Link between a robot's elbow housing and its wrist reducer; 100 a year. z runs forward from the housing's face, x is up.

- z = 0: a 200.06 mm register, 10 deep; twelve M12 threads on a 300 circle, first at 15°; a 10 mm pin standing out 10 at x = −150. Space ends at radius 171.
- z = 632: the reducer's flange, 244 across, with twelve 11 mm holes on a 226 circle, first at 15°. Its 201.96 mm body reaches 30 back.
- A 64 mm shaft turns on the axis. Its 80 mm journal spans z 573 to 601 and takes an 80 × 100 × 10 lip seal from z 577, which keeps the reducer's grease in. Grease enters from below.
- Two devices, 74 wide, sit 106 above the axis at z 190 and 450, on M6 screws at y ±28.
- A gauge with two 6 mm pins sets the wrist's zero from above: one pin enters the link at z 617, the other the wrist at z 690.
- Peak bending 7,640 N m, peak torque 2,450 N m. Low mass matters.

The part is a long hollow link with a wide flange at one end and a reducer seat at the other. At 100 a year it is sand-cast in aluminium A356 round one core and hardened to T6. Both ends are then machined with the casting upright.

Between the ends it is a tube of 184 mm with a 12 mm wall. The full 7,640 N m gives 29 MPa there, so stiffness and casting set the wall, not strength.

The rear flange has a radius of 168 mm and is faced to 22 mm where the screws bear. Its 199.96 mm spigot, 8 mm long, enters the register without reaching the floor. At the front a 202.06 mm bore, 33 mm deep, takes the reducer's body. An inner wall behind it carries the 100 mm seal seat and parts the grease from the dry tube.

Two cast pads bring the devices to 106 mm, and an M10 × 1 plug hole opens underneath into the reducer's room.

The part in CadQuery (millimetres):

```python
"""Forearm."""

import math
import cadquery as cq

STOCK = 3
LEAD_IN = 0.8
ROLL_BODY, ROLL_FLANGE, ROLL_CIRCLE = 202, 45, 226
EASY = 0.06  # milled registers are so much over size, so that an h7 spigot always enters
FOREARM = 1100
ELBOW_FRONT = -168
FOREARM_CIRCLE = 300
FOREARM_SPIGOT = 200
ROLL_FACE = 255  # the roll reducer's output face, behind the wrist centre
FOREARM_L = FOREARM + ELBOW_FRONT - ROLL_FACE - ROLL_FLANGE
FOREARM_R, ROOT_R, ROOT_T, ROOT_LAND, NOSE_R = 92, 168, 22, 136, 122
FOREARM_PADS, FOREARM_PAD_UP = (190, 450), 106


def spin(points):
    """Revolves an outline of (radius, height) or (radius, height, corner radius) about Z; it starts at a sharp corner."""
    section = cq.Workplane("XZ").moveTo(*points[0][:2])
    for before, here, after in zip(points, points[1:], points[2:] + points[:1]):
        if len(here) == 2:
            section = section.lineTo(*here)
            continue
        p = cq.Vector(*here[:2])
        a = (cq.Vector(*before[:2]) - p).normalized()
        b = (cq.Vector(*after[:2]) - p).normalized()
        half = a.getAngle(b) / 2
        run = here[2] / math.tan(half)
        start, end = p + a * run, p + b * run
        middle = p + (a + b).normalized() * (here[2] * (1 / math.sin(half) - 1))
        section = section.lineTo(start.x, start.y).threePointArc((middle.x, middle.y), (end.x, end.y))
    return section.close().revolve(360, (0, 0, 0), (0, 1, 0))


def seat(z, d, up, mouth=0):
    """A round machined face or bore: its floor lies at z; `mouth` is the height of its chamfered mouth over the floor."""
    r, top = d / 2, z + up + 1
    wall = [(r, z + mouth - LEAD_IN), (r + LEAD_IN, z + mouth), (r + LEAD_IN, top)] if mouth else [(r, top)]
    return spin([(0, z), (r, z), *wall, (0, top)])


def blind_holes(places, d, depth, pilot, pilot_depth):
    """Tapped or reamed holes with their mouths at the places on a workplane that looks out of the face."""
    core = pilot / 2
    drill = (
        cq.Workplane("XZ")
        .polyline([(0, 0), (core, 0), (core, -pilot_depth), (0, -pilot_depth - core * math.tan(math.radians(31)))])
        .close()
        .revolve(360, (0, 0, 0), (0, 1, 0))
    )
    hole = cq.Workplane("XY", origin=(0, 0, -depth)).circle(d / 2).extrude(depth + 0.5).union(drill).val()
    return places.eachpoint(lambda place: hole.moved(place), True)


def forearm_skin():
    nose, spigot = FOREARM_L + STOCK, FOREARM_SPIGOT / 2 + STOCK
    skin = spin([(0, -8 - STOCK), (spigot, -8 - STOCK), (spigot, -STOCK), (ROOT_R, -STOCK), (ROOT_R, ROOT_T + 2, 2),
                 (132, ROOT_T + STOCK, 5), (126, 48, 30), (99, 105, 110), (FOREARM_R, 330, 900), (FOREARM_R, nose - 68, 25),
                 (NOSE_R, nose - 48, 10), (NOSE_R, nose), (0, nose)])
    plug_boss = cq.Solid.makeCone(11, 11 - 5 * math.tan(math.radians(10)), 5,
                                  cq.Vector(-NOSE_R + 4, 0, FOREARM_L - 31), cq.Vector(-1, 0, 0))
    skin = skin.union(cq.Workplane(obj=plug_boss))
    pad = cq.Sketch().rect(84, 44).vertices().fillet(10)
    for z in FOREARM_PADS:
        skin = skin.union(cq.Workplane("YZ", origin=(80, 0, z)).placeSketch(pad).extrude(FOREARM_PAD_UP - 80, taper=6))
    return skin


def forearm_room():
    nose = FOREARM_L + STOCK + 1
    return spin([(0, -12), (88, -12), (88, 12), (110, 24, 8), (110, 46, 14), (86, 100, 110), (FOREARM_R - 12, 330, 900),
                 (FOREARM_R - 12, nose - 64, 8), (45, nose - 64), (45, nose - 44), (98, nose - 44, 3), (98, nose), (0, nose)])


forearm = forearm_skin().cut(forearm_room())

# root: spigot, flange face and the land under the bolt heads
spigot = FOREARM_SPIGOT / 2 - 0.02
forearm = forearm.cut(
    spin([(spigot, 0), (spigot, LEAD_IN - 8), (spigot - LEAD_IN, -8), (80, -8), (80, -12), (ROOT_R + 1, -12), (ROOT_R + 1, 0)])
).cut(
    cq.Workplane("XY", origin=(0, 0, ROOT_T)).circle(ROOT_R + 1).circle(ROOT_LAND).extrude(6)
)

# nose face, roll reducer bore, seal hub and lip seal seat
forearm = (
    forearm.cut(seat(FOREARM_L, 260, STOCK))
    .cut(seat(FOREARM_L - 33, ROLL_BODY + EASY, 33, 33))
    .cut(seat(FOREARM_L - 43, 116, STOCK))
    .cut(seat(FOREARM_L - 55, 100, 12, 12))
)

# reducer's M10 threads, flange bolts and dowel
reducer = cq.Workplane("XY", origin=(0, 0, FOREARM_L)).polarArray(ROLL_CIRCLE / 2, 15, 360, 12)
bolts = cq.Workplane("XY", origin=(0, 0, -0.5)).polarArray(FOREARM_CIRCLE / 2, 15, 360, 12)
pin = cq.Workplane("YX", origin=(-FOREARM_CIRCLE / 2, 0, 0)).pushPoints([(0, 0)])
forearm = (
    forearm.cut(blind_holes(reducer, 10, 23, 8.5, 27.5))
    .cut(bolts.circle(13.5 / 2).extrude(ROOT_T + 1))
    .cut(blind_holes(pin, 10, 11, 9.7, 13))
)

# M6 threads in the pads, M10x1 plug and zero hole
pads = cq.Workplane("YZ", origin=(FOREARM_PAD_UP, 0, 0)).pushPoints([(y, z) for z in FOREARM_PADS for y in (-28, 28)])
plug = cq.Workplane("YZ", origin=(-NOSE_R - 1.5, 0, FOREARM_L - 31)).circle(5).extrude(27)
zero = cq.Workplane("YZ", origin=(NOSE_R, 0, FOREARM_L - 15)).pushPoints([(0, 0)])
forearm = (
    forearm.cut(blind_holes(pads, 6, 15, 5, 18))
    .cut(plug)
    .cut(blind_holes(zero, 6, 8, 5.7, 8))
)

result = forearm
```
